Design a desk robot's head: a box that looks ahead with a rangefinder and that pupils can open by hand at the top and rear. Datum: underside of its floor, on the neck's vertical axis.

The rangefinder's board is 45 x 20 mm. Its two cans, 16 mm across, 12 mm long and 26 mm apart, must look out freely; a crystal stands 3 mm proud between them. A four-wire ribbon (1.3 mm wires, 10.2 x 2.5 mm plug) leaves low at the back and gets tugged as the head turns.

Below, a 42 mm square plate is glued on. An M2 screw on the axis is driven from above and clamps the floor to the servo, which stalls at 0.18 N m. The closure is a 0.3 mm paper strip, 15 mm wide, with barbs 23.5 mm across, fixed to the rear opening's edge and pushed down through the top. Raised arms pass 48 mm either side of the axis. One is needed.

The 45 mm board sets the size: with 1 mm at each end and two 1.5 mm card walls, the head becomes a 50 mm cube. Shut, with the cans 7.5 mm out, its farthest point is 39 mm from the axis, clear of the arms. Open at 62 degrees, the rear flap reaches 70 mm and would strike a raised arm as the neck turns, so pupils unplug the robot before they open the head, and shut it before they plug it in again.

One laser-cut blank folds back from the face. Tabs from the side walls are glued to the floor, and two more carry the top flap.

The eye holes are 17 mm, 26.8 mm apart. That leaves 9.8 mm of card between them against 10 mm between the cans, so the inner edges locate the sensor and the outer gap takes glue.

The top and rear flaps turn on scored creases. A 22 x 2 mm slot in the top flap passes the strip and catches its barbs 0.75 mm past each end. The rear flap's tab carries the strip.

Low in the rear flap, an 11 x 4 mm hole passes the plug, and a 1.1 mm slit beside it wedges the ribbon. The screw's hole is 2.4 mm.

The model, in CadQuery:

```python
"""Head. Without its scores it is the plain form that the blank is unfolded from."""

import math
import cadquery as cq

CARD = 1.5
FOLD_R = CARD
BEND = CARD + FOLD_R  # what a square crease takes from each panel
GLUE = 0.05  # glue line of a tab that lies on its own blank
RELIEF = 1  # cut between two creases that meet at a corner
NEUTRAL = 0.38  # where in its thickness a crease keeps its length
SCORE = 0.3  # width of the score along a crease, and its depth on a hinge; the side walls' and floor's scores are half as deep
FLUTE, FLUTE_OPEN = 3.4, (2.1, 1.2)  # open flutes along a scored crease: slits where it is folded once, engraved on a hinge
HEAD = 50  # a cube when shut
EYE_D, EYE_PITCH, EYE_Z = 17, 26.8, 33.5
SLOT, SLOT_BACK = (22, 2), 8  # and its middle from the top flap's free edge
SIDE_TAB, TAB_TAPER = 9.5, 4.5
TOP_OPEN, REAR_OPEN = 40, 62  # degrees from shut
TOP_SHORT = 0.6  # the top flap ends so far before the side walls, clear of the lock tab's round crease
LOCK_ROOT, LOCK_TIP, LOCK_L, LOCK_SET = 24, 19, 8.5, 12  # the rear flap's tab, and the degrees by which it leans in
CABLE_HOLE, CABLE_HOLE_UP = (11, 4), 10  # passes a four-way 2.54 mm plug, low in the rear flap
CABLE_SLIT = 1.1  # beside that hole: the ribbon is wedged into it, which keeps its pull off the plugs
TONGUE_T = 0.3
SCREW_HOLE = 2.4
RIBBON_WIRE = 1.3
HEAD_FLAT = HEAD - 2 * BEND
SIDE_D = HEAD - BEND - CARD - GLUE  # side walls and top flap, from their creases to the rear flap
REAR_L = HEAD - BEND - CARD
TOP_L = SIDE_D - TOP_SHORT
UP = (True, False)


def on(panel):
    return cq.Workplane(cq.Plane(panel))


def along(y):
    return cq.Location((0, y, 0))


def beyond(edge, angle):
    """The panel past a crease. A panel's x runs along its crease, y away from it, z into the card; the angle folds toward z."""
    return edge * cq.Location((0, 0, BEND), (1, 0, 0), angle) * cq.Location((0, 0, -BEND))


def fold(panel, at, heading, length, angle=90, flutes=False, score=False):
    """Makes a crease at a panel's edge, leaving it at heading degrees from its y, and gives it and the next panel."""
    edge = panel * cq.Location((at[0], at[1], 0), (0, 0, 1), heading)
    axis = (0, BEND), (1, BEND)
    crease = cq.Workplane("XZ").rect(length, CARD, centered=UP).revolve(angle, *axis)
    if flutes:
        arc = math.degrees(FLUTE_OPEN[1] / (FOLD_R + CARD / 2))
        slits = (
            cq.Workplane("XZ")
            .rarray(FLUTE, 1, int(length / FLUTE), 1)
            .rect(FLUTE_OPEN[0], 3 * CARD)
            .revolve(arc, *axis)
        )
        crease = crease.cut(cq.Workplane(obj=slits.val().moved(beyond(cq.Location(), (angle - arc) / 2))))
    if score:
        crease = crease.cut(on(beyond(cq.Location(), angle / 2)).box(length, SCORE, SCORE))
    return cq.Workplane(obj=crease.val().moved(edge)), beyond(edge, angle)


def allowance(angle):
    """The card that a crease takes."""
    return math.radians(angle) * (FOLD_R + NEUTRAL * CARD)


def ajar(edge, angle):
    """The flap past a hinge that is folded only so far. The hinge has the card of a square crease, so that the flap can shut."""
    return beyond(beyond(edge, angle / 2) * along(allowance(90 - angle)), angle / 2)  # what is not bent yet is a land at the score


def score_of(edge, angle):
    """The middle of a hinge's land, on the outer face."""
    return beyond(edge, angle / 2) * along(allowance(90 - angle) / 2)


def hinge(edge, length, angle, flap_w=None):
    """Makes a hinge, which may widen to flap_w past its score, and gives it and its flap."""
    first, land = fold(edge, (0, 0), 0, length, angle / 2)
    flat = on(land).rect(length, allowance(90 - angle), centered=UP).extrude(CARD)
    second, flap = fold(land, (0, allowance(90 - angle)), 0, flap_w or length, angle / 2)
    return flat.union(first).union(second), flap


def tab(panel, root, depth, taper):
    return (
        on(panel)
        .polyline([(-root / 2, 0), (root / 2, 0), (root / 2 - taper, depth), (taper - root / 2, depth)])
        .close()
        .extrude(CARD)
    )


def ribbon_way(middle):
    """A slit that grips the ribbon, about the ribbon's middle, and beside it the hole for its plug."""
    wide = 4 * RIBBON_WIRE + RELIEF
    slit = on(middle).rect(wide, CABLE_SLIT).extrude(CARD)
    hole = on(middle).moveTo((wide + CABLE_HOLE[0]) / 2, 0).rect(*CABLE_HOLE).extrude(CARD)
    return slit.union(hole)


FACE = cq.Location(cq.Plane(origin=(0, -HEAD / 2, HEAD / 2), xDir=(-1, 0, 0), normal=(0, 1, 0)))
TOP_EDGE, REAR_EDGE = FACE * along(HEAD_FLAT / 2), along(HEAD_FLAT / 2)
REAR_FLAP = ajar(REAR_EDGE, 90 - REAR_OPEN)
LOCK_EDGE = REAR_FLAP * along(REAR_L + TONGUE_T)  # folded, the tab lies on the top flap with the tongue between them
HINGES = {  # edge, length and angle as folded
    "top flap": (TOP_EDGE, HEAD_FLAT - 2 * RELIEF, 90 - TOP_OPEN),
    "rear flap": (REAR_EDGE, HEAD - CARD, 90 - REAR_OPEN),
    "lock tab": (LOCK_EDGE, LOCK_ROOT, LOCK_SET),
}
scored = True

side_h = HEAD_FLAT - 2 * (CARD + GLUE)
eye_y = EYE_Z - HEAD / 2
head = (
    on(FACE)
    .rect(HEAD_FLAT, HEAD_FLAT)
    .pushPoints([(-EYE_PITCH / 2, eye_y), (EYE_PITCH / 2, eye_y)])
    .circle(EYE_D / 2)  # round the HC-SR04's 16 mm cans, 26 apart, which the inner edges locate
    .extrude(CARD)
)

for hand in (-1, 1):
    crease, side = fold(FACE, (hand * HEAD_FLAT / 2, 0), -90 * hand, HEAD - 2 * CARD - RELIEF, score=scored)
    head = head.union(crease).union(on(side).rect(side_h, SIDE_D, centered=UP).extrude(CARD))
    for end, reach in ((hand, HEAD_FLAT), (-hand, SIDE_D)):  # a tab glued to the floor, and one that carries the top flap
        crease, flap = fold(side, (end * side_h / 2, (reach + RELIEF) / 2), -90 * end, reach - RELIEF, flutes=end != hand)
        head = head.union(crease).union(tab(flap, reach - RELIEF, SIDE_TAB, TAB_TAPER))

crease, top = hinge(*HINGES["top flap"], HEAD - CARD)
head = head.union(crease).union(
    on(top)
    .rect(HEAD - CARD, TOP_L, centered=UP)
    .pushPoints([(0, TOP_L - SLOT_BACK)])
    .rect(*SLOT)
    .extrude(CARD)
)

crease, floor = fold(FACE, (0, -HEAD_FLAT / 2), 180, HEAD_FLAT - 2 * RELIEF, score=scored)
head = head.union(crease).union(
    on(floor)
    .rect(HEAD - CARD, HEAD_FLAT, centered=UP)
    .pushPoints([(0, HEAD_FLAT / 2)])
    .circle(SCREW_HOLE / 2)  # on the neck's axis
    .extrude(CARD)
)

crease, rear = hinge(*HINGES["rear flap"])
head = head.union(crease).union(
    on(rear)
    .rect(HEAD, REAR_L, centered=UP)
    .extrude(CARD)
    .union(on(rear).rect(LOCK_ROOT, REAR_L + TONGUE_T, centered=UP).extrude(CARD))
    .cut(ribbon_way(rear * along(CABLE_HOLE_UP)))
)

crease, lock = hinge(*HINGES["lock tab"])
head = head.union(crease).union(tab(lock, LOCK_ROOT, LOCK_L, (LOCK_ROOT - LOCK_TIP) / 2))

if scored:
    for name, (edge, length, angle) in HINGES.items():
        middle = score_of(edge, angle)
        groove = on(middle).rect(length, SCORE).extrude(SCORE)
        if name == "top flap":
            groove = groove.union(
                on(middle).rarray(FLUTE, 1, int(length / FLUTE), 1).rect(*FLUTE_OPEN).extrude(SCORE)
            )
        head = head.cut(groove)

result = head
```
